A welding robot carries a wire spool on a plastic hub, and the hub needs a fixed axle with an adjustable brake, so that the spool doesn't run on when the wire stops.

Heights are from the bracket's face. The bracket is an 8 mm steel plate, and a 2 mm plastic guard lies on it, with steel sleeves in its screw holes to carry the clamping. The hub has a 30.3 mm bore from 13.5 to 86 mm, and a 42 mm wide room beyond. Friction washers, 30.5 × 41 × 1.5, sit at both ends of that bore. The outer one is pressed through a 3 mm steel washer by a 38 mm coil spring of 120 N, fitted length 24, which a self-locking M12 × 40 screw sets. The turning hub must not be able to unscrew the adjustment. Spool and hub weigh 16 kg, centred at 71.5 mm. One per robot, 400 a year.

The axle is a stub held at one end, so I turn it in one piece with its flange from aluminium 6061-T6 bar and anodise it for the hub to run on.

The flange is Ø94 and 10 mm thick. It stands on the guard and ends at 12 mm, where the first friction washer lies. Three M8 threads on Ø76 take screws from behind the bracket. The axle is Ø30, which the hub's bore sets; strength hardly matters, as 157 N × 60 mm on 2,650 mm³ is 3.6 MPa.

From 86 mm to the end at 97, two flats leave 26 mm across. The steel washer gets a matching hole and slides on them without turning, so the hub's drag never reaches spring or screw. An M12 thread, 28 mm deep in the end, takes the screw that sets the spring.

CAD program (FreeCAD, mm):

```python
"""Spool spindle."""

import math
import FreeCAD as App
import Part
from FreeCAD import Vector

PITCH = {3: 0.5, 4: 0.7, 5: 0.8, 6: 1.0, 8: 1.25, 10: 1.5, 12: 1.75}  # ISO coarse threads


def polar(r, angle, x=0, y=0):
    return x + r * math.cos(math.radians(angle)), y + r * math.sin(math.radians(angle))


def ring(d, count, start=0):
    return [polar(d / 2, start + k * 360 / count) for k in range(count)]


def spun(profile, level=0):
    """A profile of (radius, height), revolved about z at that level."""
    points = [Vector(r, 0, level + z) for r, z in profile]
    face = Part.Face(Part.makePolygon(points + points[:1]))
    return face.revolve(Vector(0, 0, 0), Vector(0, 0, 1), 360)


def tapped(d, depth, level):
    """A blind tapped hole on the z axis, going down from that level."""
    r = d / 2 - PITCH[d] / 2
    deep = depth + 3 * PITCH[d]
    return spun([(0, -deep - r * math.tan(math.radians(20))), (r, -deep), (r, -depth), (d / 2, -depth), (d / 2, 0), (0, 0)], level)


HUB_SCREWS = ring(76, 3, 15)
GUARD_T = 2
SPINDLE_D, SPINDLE_FLATS, SPINDLE_FACE, SPINDLE_END, BRAKE_FLOOR = 30, 26, 12, 97, 86
SPINDLE = [(0, GUARD_T), (46.5, GUARD_T), (47, GUARD_T + 0.5), (47, SPINDLE_FACE), (SPINDLE_D / 2, SPINDLE_FACE), (SPINDLE_D / 2, SPINDLE_END - 1), (SPINDLE_D / 2 - 1, SPINDLE_END), (0, SPINDLE_END)]

# flats
SPINDLE_CUTS = [Part.makeBox(16, 48, SPINDLE_END - BRAKE_FLOOR + 1, Vector(x, -24, BRAKE_FLOOR))
                for x in (SPINDLE_FLATS / 2, -SPINDLE_FLATS / 2 - 16)]
# brake screw
SPINDLE_CUTS.append(tapped(12, 28, SPINDLE_END))
# bracket screws, right through the flange
SPINDLE_CUTS += [Part.makeCylinder(8 / 2, SPINDLE_FACE - GUARD_T + 2, Vector(x, y, GUARD_T - 1))
                 for x, y in HUB_SCREWS]

spindle = spun(SPINDLE)
for cutter in SPINDLE_CUTS:
    spindle = spindle.cut(cutter)

result = spindle.removeSplitter()
Part.show(result)
```
